There is a service hatch over the circuit boards in our delivery robot, and it needs a lid that keeps dripping soup off them.

Take the hatch's middle, on top of its rim, as datum. The opening is 168 x 278 mm. The rim round it is 3 mm wide and stands 6 mm above the cover. Four bosses, 7 mm in diameter and level with the rim, take 2.9 mm thread-forming screws at 66 mm to each side and 145 mm ahead and behind.

Posts of 16 mm stand with their middles 100 mm to each side. A deck hangs 22 mm above the rim. The screwdriver comes down through an opening in that deck, 148 x 300 mm and centred over yours; the lid itself leaves to the rear, through a slot 18 mm high above the rim.

It carries nothing but a hand's touch. 1,500 a year, indoors.

The rim is flat and level with its bosses, so a flat sheet closes the hatch. With no load to carry, 2 mm ABS is enough, and it cannot short a board if it is dropped on one.

The size follows from the rim and the posts. The rim is 174 mm wide outside, and the posts leave 184 mm between them. At 180 mm the lid overhangs the rim by 3 mm a side, so drips fall outside it, and clears each post by 2 mm. At 302 mm long it covers the bosses, whose outer sides are 297 mm apart.

Four 3.4 mm holes match the bosses and let the 2.9 mm screws find their place. All lie inside the deck's opening, where the driver reaches them.

A steel-rule die cuts outline and holes in one stroke. The tool is cheap, and a plain flat shape gains nothing from a mould. The corners have a 6 mm radius.

CAD program (build123d, mm):

```python
"""Base lid."""

from build123d import *

BASE_LID = (180, 302)
LID_THICK = 2
LID_ROUND = 6
LID_HOLE = 3.4
BASE_LID_SCREWS = (132, 290)


def grid(size, at=(0, 0), edge=0):
    """The four corners of a rectangle, moved in by edge."""
    return [(at[0] + i * (size[0] / 2 - edge), at[1] + j * (size[1] / 2 - edge)) for i in (-1, 1) for j in (-1, 1)]


size = BASE_LID
screws = grid(BASE_LID_SCREWS)
hole = LID_HOLE
thick = LID_THICK

with BuildPart() as sheet:
    with BuildSketch():
        RectangleRounded(*size, LID_ROUND)
        with Locations(*screws):
            Circle(hole / 2, mode=Mode.SUBTRACT)
    extrude(amount=thick)

result = sheet.part
```
